Two aluminium deck plates close the top of a robot arm, with a gap between them for looking at the drive belts. This part bridges the gap, so that the two plates act as one against twisting, and comes off for belt work. Datum: the middle of its four fixing points, x along the arm.

- Deck plates: 10 mm thick and level; one ends at x −15, the other starts at x 17. M6 threads at (±25, ±62).
- Circuit board over the front plate: x −53 to −21, y ±29. It stays in place when this part is lifted.
- Belt tensioner on the rear plate: from x 10 rearward, y ±15; its bolt head at x 10 is turned with a spanner.
- Shear between the plates: about 2.6 kN across the arm, either way.
- Yearly need: 400.

All that this piece does is carry shear in its own plane, so a flat plate is enough. I laser-cut it from 3 mm S235 and zinc-plate it; there is no bend.

It measures 64 × 144 mm, which puts 7 mm of metal beyond the hole centres at the front and rear. Two notches clear the neighbours by about 4 mm: one 66 mm wide round the board, and one 38 mm wide round the tensioner and its bolt head. The hatch therefore lifts straight off with both in place.

Between the notches a full-width band about 23 mm long remains. The narrowest section is beside the board, with two legs of 39 mm, each less a 6.6 mm screw hole: 2600 / (2 × 32.4 × 3) = 13 MPa. Strength is no issue; the steel is there for stiffness.

The 6.6 mm holes have play, so the shear passes by the grip of two M6 screws on each plate. With the 50 mm between the two rows as a lever, each screw has to hold 1.4 kN, which at a friction of 0.15 takes 9.3 kN of preload. Class 8.8 gives about 10 kN, class 12.9 about 17 kN, so they are class 12.9. They must be tightened fully.

The part in CadQuery (millimetres):

```python
"""Belt hatch. Passes the shear from one deck plate to the other. x = 0 is the arm's elbow axis, so the middle of the four fixing points lies at x = -308; z = 0 is the underside."""

import cadquery as cq

CLEAR = {3: 3.4, 4: 4.5, 5: 5.5, 6: 6.6, 8: 9, 10: 11}
SHEET = 3

MOTOR_SQUARE = 80
J3_X = -218.4
J3_SLACK = 10
J3_BOLT = 30
TRAY_GAP = 2
TRAY_WALL = 5
TRAY_SIZE = MOTOR_SQUARE + 2 * (TRAY_GAP + TRAY_WALL)
TENSION_GAP = 1
TENSION_L = 10
TENSION_W = 30
TENSION_X = J3_X - TRAY_SIZE / 2 - J3_SLACK - TENSION_GAP - TENSION_L / 2
HATCH_X = -308
HATCH_L = 64
HATCH_W = 144
HATCH_R = 6
HATCH_ROOM = 4
HATCH_SCREWS = [(HATCH_X + x, y) for x in (-25, 25) for y in (-62, 62)]
BOARD = (32, 58)
BOARD_X = -345


def rounded_plate(x, length, width, radius):
    return (
        cq.Workplane("XY", origin=(x, 0, 0))
        .rect(length, width)
        .extrude(SHEET)
        .edges("|Z")
        .fillet(radius)
    )


def notch(x, length, width):
    return rounded_plate(x, length + 2 * HATCH_ROOM, width + 2 * HATCH_ROOM, HATCH_ROOM)


def hatch():
    """Notched round the gyro board, and round the lift's tension block with its bolt."""
    screw_holes = cq.Workplane("XY").pushPoints(HATCH_SCREWS).circle(CLEAR[6] / 2).extrude(SHEET)
    return (
        rounded_plate(HATCH_X, HATCH_L, HATCH_W, HATCH_R)
        .cut(notch(BOARD_X, *BOARD))
        .cut(notch(TENSION_X, J3_BOLT + HATCH_ROOM, TENSION_W))
        .cut(screw_holes)
    )


result = hatch()
```
